- Closes the rear of a small floodlight that tilts with a robot's cameras, and lets its cable in.
- Datum: the lamp tube's rear end. The tube is aluminium, bore 48 mm, 60 mm across outside.
- The cable is 4 mm thick and enters on the centre line through a rubber bush made for a 6.5 mm hole. The bush reaches 8 mm into it.
- The lamp points anywhere from 30° down to straight up, so rain can strike this end from any side.
- No load but its own weight at 3 g.
- It need not come off in service.
- 200 a year.

A cap that never comes off needs no screws, so I glue it in, and the adhesive is also the seal. A spigot of 47.8 mm enters the tube by 5 mm, with 0.1 mm all round for the adhesive. A 60 mm flange covers the tube's end, so rain meets a closed butt joint instead of the open bore.

The flange is 8 mm thick, and its outer edge is bevelled by 4 mm. Through the middle runs a plain 6.5 mm hole. With the spigot it is 13 mm long, so the bush has its full 8 mm of grip.

Everything is round about one axis, so it is turned from 6061 bar. It is tumbled, then powder coated with the spigot and the flange's joint face masked. A coat of 0.06 to 0.1 mm there would fill most or all of the 0.1 mm gap, and the glue should grip bare metal. The cap weighs about 80 grams, so even 3 g asks almost nothing of the glue.

CAD program (CadQuery, mm):

```python
"""Lamp cap."""

import cadquery as cq

LAMP_D = 62
LAMP_BORE = 48
LAMP_CAP_L = 8
BUSH_D = 6.5  # rubber bushes where leads pass through metal

r, plug = LAMP_D / 2 - 1, LAMP_BORE / 2 - 0.1
cap = (
    cq.Workplane("XZ")
    .polyline([(BUSH_D / 2, -LAMP_CAP_L), (r - 4, -LAMP_CAP_L), (r, -4), (r, 0), (plug, 0), (plug, 4.5), (plug - 0.5, 5), (BUSH_D / 2, 5)])
    .close()
    .revolve(360, (0, 0, 0), (0, 1, 0))
)

result = cap
```
